- Closes the grease room at the side of a robot's wrist and moves with the wrist.
- Seat: a flat rubber ring, 118 mm inside and 180 mm outside, on a 200 mm plate.
- Ten M6 screws on a 142 mm circle, evenly spaced, the first at 0°.
- A grease nipple with an M6 thread 5.5 mm long goes in the centre.
- A clip for a 23 mm cable conduit is screwed on at 270°, on the screws' circle: M6 × 8 through a 2 mm tab, 16 mm wide.
- Room: 200 mm across, 20 mm outward from the rubber.
- Visible from outside; wiped clean of cardboard dust.
- Yearly quantity 400.

A round lid with a few holes is quickest turned from bar, and at 400 a year a casting pattern would save little. 6061-T6 keeps weight off the wrist and takes a thread.

The disc is 160 mm across, which covers the screw circle and 9 mm beyond it. The rim is 7 mm thick. The clip's screw enters it by 6 mm and so can't touch the rubber below. At 270° the clip lies midway between two cover screws, 22 mm from each, so its tab clears their heads.

The middle, 124 mm across, is raised to 10 mm, and the nipple's thread ends inside the metal. The 10 mm screw heads stand 4 mm clear of this step. Edges are chamfered 1 mm, and the cover is painted.

CAD program (CadQuery, mm):

```python
"""Wrist cover."""

import cadquery as cq

CLEAR = {3: 3.4, 4: 4.5, 5: 5.5, 6: 6.6, 8: 9, 10: 11, 12: 13.5, 16: 17.5, 20: 22}

COVER_D = 160
COVER_T = 10
COVER_RIM = 7
COVER_PCD = 142

rim = cq.Workplane("XY").circle(COVER_D / 2).extrude(COVER_RIM).edges("%CIRCLE").chamfer(1)
boss = cq.Workplane("XY").circle((COVER_PCD - 18) / 2).extrude(COVER_T).faces(">Z").edges().chamfer(1)

result = (
    rim.union(boss)
    .faces(">Z")
    .workplane(origin=(0, 0, COVER_T))
    .polarArray(COVER_PCD / 2, 0, 360, 10)
    .hole(CLEAR[6])
    # grease hole and clip hole, tapped through
    .faces(">Z")
    .workplane(origin=(0, 0, COVER_T))
    .pushPoints([(0, 0), (0, -COVER_PCD / 2)])
    .hole(6)
)
```
